The electronics in the nose of a spraying drone need a lid that keeps out rain, spray and wash water, stands years of sun and lets satellite signals through; 3,000 are needed a year. Measured from the middle of the housing rim's rear edge, the rim's corners lie 168 mm to each side at 0 and 108 mm forward, 116 mm to each side at 224 forward, and on the centreline at 257; it is level to 108 and then climbs at 24.5°. Eight M3 inserts sit at rim height, at ±56/13, ±140/27, ±150/122 and ±62/227 mm (across/forward), and a soft seal lies in a groove 1.2 to 3.1 mm inside the rim's edge. Leave 35 mm above a 64 mm antenna tray, centred 188 forward and 36 up, and stay below the tank, whose front rises forward at 52° from 12 mm above the rear edge; below that slope it stands upright, 4 mm behind the edge.

The lid has to press evenly on a seal that follows a bent rim, and clear a tank leaning over it. I mould it in ASA, which stands sun and passes radio signals. The wall is 2.2 mm, and flat facets rise to about 128 mm above the level rim, the rear one parallel to the tank's front. Everything draws in one direction, so the mould needs no slides.

The edge laps 0.8 mm past the rim. Inside it a flat land reaches 3.4 mm in from the rim's edge, so it covers the whole seal groove. The eight screws sit in 8 mm wells with a 2.5 mm floor. Their holes are 4.2 mm, which lets an M3 screw float 0.6 mm each way, because cover and housing shrink by different amounts. They open inside the seal, and the wells hold water, so a 7 mm nylon washer under each head closes them. The gate is at the middle of the rear edge.

The model, in CadQuery:

```python
"""Front cover, placed as in the drone: the middle of the rim's rear edge is at (0, -104, 623), forward is -y and up is +z."""

import math
import cadquery as cq

DRAFT = 0.6
CORNER_R = 1  # radius of the inside corners, a little under half the wall
COVER_WALL, COVER_LAP, COVER_BAND, COVER_LAND = 2.2, 0.8, 3, 3.4
WELL_D = 8
WELL_FLOOR = 2.5
COVER_HOLE = 4.2  # screw and washer float 0.6 each way, for the shrinkage of cover and housing
FRONT_HALF, FRONT_BACK, KNEE_Y, FRONT_RIM, RIM_SLOPE = 168, -104, -212, 623, 24.5
FRONT_PLAN = [(0, -361), (116, -328), (FRONT_HALF, KNEE_Y), (FRONT_HALF, FRONT_BACK)]
PEAK = (101, -186, 733)
FRONT_COVER_SCREWS = [(62, -331), (150, -226), (140, -131), (56, -117)]
UP, DOWN = cq.Vector(0, 0, 1), cq.Vector(0, 0, -1)


def tan(degrees):
    return math.tan(math.radians(degrees))


def flat(normal, point):
    return cq.Plane(point, normal=normal)


def facet(a, b, c, outward=UP):
    a, b, c = cq.Vector(a), cq.Vector(b), cq.Vector(c)
    normal = (b - a).cross(c - a)
    return flat(normal if normal.dot(outward) > 0 else normal * -1, a)


def outward_of(a, b):
    return cq.Vector(b[1] - a[1], a[0] - b[0], 0).normalized()


def wall(a, b, lean):
    """The side under the edge a-b of an anticlockwise outline; it tucks in by lean on its way down."""
    out = outward_of(a, b)
    return facet(a, b, cq.Vector(a) + DOWN - out * tan(lean), out)


def both_sides(faces):
    return [
        *faces,
        *(
            flat((-f.zDir.x, f.zDir.y, f.zDir.z), (-f.origin.x, f.origin.y, f.origin.z))
            for f in faces
            if abs(f.zDir.x) > 1e-9
        ),
    ]


def trimmed(block, faces, inset=0.0):
    """The block without what lies outside the faces, each moved inward by inset."""
    for face in faces:
        outside = cq.Workplane(face).workplane(offset=-inset).rect(3000, 3000).extrude(2000)
        block = block.cut(outside)
    return block


def mirrored(points):
    """A half outline, or a list of places, completed across x = 0."""
    return [*points, *((-p[0], *p[1:]) for p in reversed(points) if p[0])]


def grown(points, by):
    """An anticlockwise outline moved outward, with mitred corners."""
    out = []
    for before, point, after in zip([points[-1], *points[:-1]], points, [*points[1:], points[0]]):
        a, b = outward_of(before, point), outward_of(point, after)
        shift = (a + b) * (by / (1 + a.dot(b)))
        out.append((point[0] + shift.x, point[1] + shift.y))
    return out


def pin(start, d, length, draft=0.0):
    if draft:
        solid = cq.Solid.makeCone(d / 2, d / 2 - length * tan(draft), length, cq.Vector(start), UP)
    else:
        solid = cq.Solid.makeCylinder(d / 2, length, cq.Vector(start), UP)
    return cq.Workplane(obj=solid)


def rim_z(y):
    return FRONT_RIM + max(KNEE_Y - y, 0) * tan(RIM_SLOPE)


FRONT_COVER_SEATS = [(x, y, rim_z(y)) for x, y in mirrored(FRONT_COVER_SCREWS)]

# the planes of the band, the roof and the rim
nose, corner, knee, back = (
    (x, y, rim_z(y) + COVER_BAND) for x, y in grown(mirrored(FRONT_PLAN), COVER_LAP)[:4]
)
middle = (0, *back[1:])
sides = ((nose, corner), (corner, knee), (knee, back), (back, middle))
band = both_sides([wall(a, b, -1) for a, b in sides])
roof = both_sides([facet(a, b, PEAK) for a, b in sides])
rim = [
    flat(DOWN, (0, 0, FRONT_RIM)),
    flat((0, -tan(RIM_SLOPE), -1), (0, KNEE_Y, FRONT_RIM)),
]
base = flat(DOWN, (0, 0, FRONT_RIM - 10))

block = cq.Workplane(origin=(0, -230, 680)).box(800, 800, 800)
cover = trimmed(block, [*band, *roof, *rim])

# the room inside, with its sharp upper edges rounded
room = trimmed(block, band, COVER_LAP + COVER_LAND)
room = trimmed(room, [*roof, base], COVER_WALL)


def is_inside_corner(edge):
    p = edge.Center()
    a, b = (face.normalAt() for face in edge.ancestors(room.val(), "Face").Faces())
    return p.z > rim_z(p.y) - 1 and math.degrees(a.getAngle(b)) > 35


cover = cover.cut(room.edges().filter(is_inside_corner).fillet(CORNER_R))

# bosses under the cover, and the wells that sink the screw heads into it
top = 720
skin = trimmed(block, roof, 1)
for x, y, z in FRONT_COVER_SEATS:
    cover = cover.union(pin((x, y, z), WELL_D + 2.8, top - z, -DRAFT).intersect(skin))
for x, y, z in FRONT_COVER_SEATS:
    cover = cover.cut(pin((x, y, z + WELL_FLOOR), WELL_D, top - z, -DRAFT))
    cover = cover.cut(pin((x, y, z - 1), COVER_HOLE, 5))

result = cover
```
